Please design the link between an air cylinder and the plunger of a glue pump. Take the cylinder rod's lower face as zero, down as negative. The rod is 20 mm in diameter and has an M10 thread 15 mm deep. The plunger ends in a round head, 15.5 mm in diameter, from -11.9 to -6; below it is a neck of 8.5 mm down to -19.

The cylinder pushes with 1,178 N and pulls with 990 N over a 40 mm stroke. At the bottom, the pump barrel's top is 20 mm below the rod's face. Two hexagonal posts, 13 mm across flats, stand 42 mm to either side of the rod's axis. The two axes may be 0.6 mm apart, and the plunger must feel no side load from that. The pump is hot, up to 200 °C. The link has to go on from the side, with the plunger already in its barrel. We build 100 a year.

The link must push and pull but leave the plunger free sideways, so I give it a T-slot. The slot is 10 mm wide at the neck and 17 mm at the head, which leaves 0.75 mm each way for the 0.6 mm error. Along the slot the head is free, and both ends are open so the link slides on from the side. The slot is 6 mm high for a 5.9 mm head, so little stroke is lost at each reversal.

The body is 26 mm in diameter and 18 mm long, which leaves 2 mm over the barrel at the bottom. An M10 stud, 12 mm long, screws into the rod. Its 8 mm undercut is the weakest round section: 990 N / 50 mm² = 20 MPa. The walls beside the T-slot are loaded harder, as the pull bends each of them: 495 N × 4.2 mm / 32 mm³ = 65 MPa. That is about half of what 303 bears at 200 °C before it yields.

Stainless 303 bears the heat and cuts freely. Body and stud are turned in one piece, then the T-slot and two flats are milled.

A body that is round all over gives a spanner no hold, so the stud can't be tightened properly in the rod, and the load that reverses at each stroke can work it loose. That is why the body has two flats, 22 mm across, over the slot's open ends. There they take nothing from the walls beside the head, which end 9.8 mm from the axis, and the spanner bears on the solid 6 mm above the slot. The rod has to be held too, as it turns with its piston: I ask the cylinder's designer for a rod with two flats, 17 mm across, at its lower end.

The part in CadQuery (millimetres):

```python
"""Pump coupling. The plunger's head floats 0.75 each way in its T-slot, so the cylinder puts no side load on the barrel.
The rod's lower face, the brief's zero, lies at z = 400 here; z points up."""

import cadquery as cq

EDGE = 0.4  # lead-in on every turned edge
ROD_END = 400

D = 26
LOW = ROD_END - 18
SLOT = 10
TEE = 17
Z = (ROD_END - 12, ROD_END - 6)
STUD = 12
FLATS = 22

CLAW_OUTLINE = [
    (0, LOW),
    (D / 2 - EDGE, LOW),
    (D / 2, LOW + EDGE),
    (D / 2, ROD_END - EDGE),
    (D / 2 - EDGE, ROD_END),
    (4, ROD_END),
    (4, ROD_END + 3),
    (5, ROD_END + 3),
    (5, ROD_END + STUD - 1),
    (4, ROD_END + STUD),
    (0, ROD_END + STUD),
]

claw = cq.Workplane("XZ").polyline(CLAW_OUTLINE).close().revolve(360, (0, 0), (0, 1))

# flats for a spanner, over the slot's open ends
flats = (
    cq.Workplane("XY", origin=(0, 0, LOW))
    .rarray(FLATS + D, 1, 2, 1)
    .rect(D, 2 * D)
    .extrude(ROD_END - LOW)
)
slot = cq.Workplane("XY", origin=(0, 0, LOW)).rect(2 * D, SLOT).extrude(Z[0] - LOW)
tee = cq.Workplane("XY", origin=(0, 0, Z[0])).rect(2 * D, TEE).extrude(Z[1] - Z[0])

result = claw.cut(flats).cut(slot).cut(tee)
```
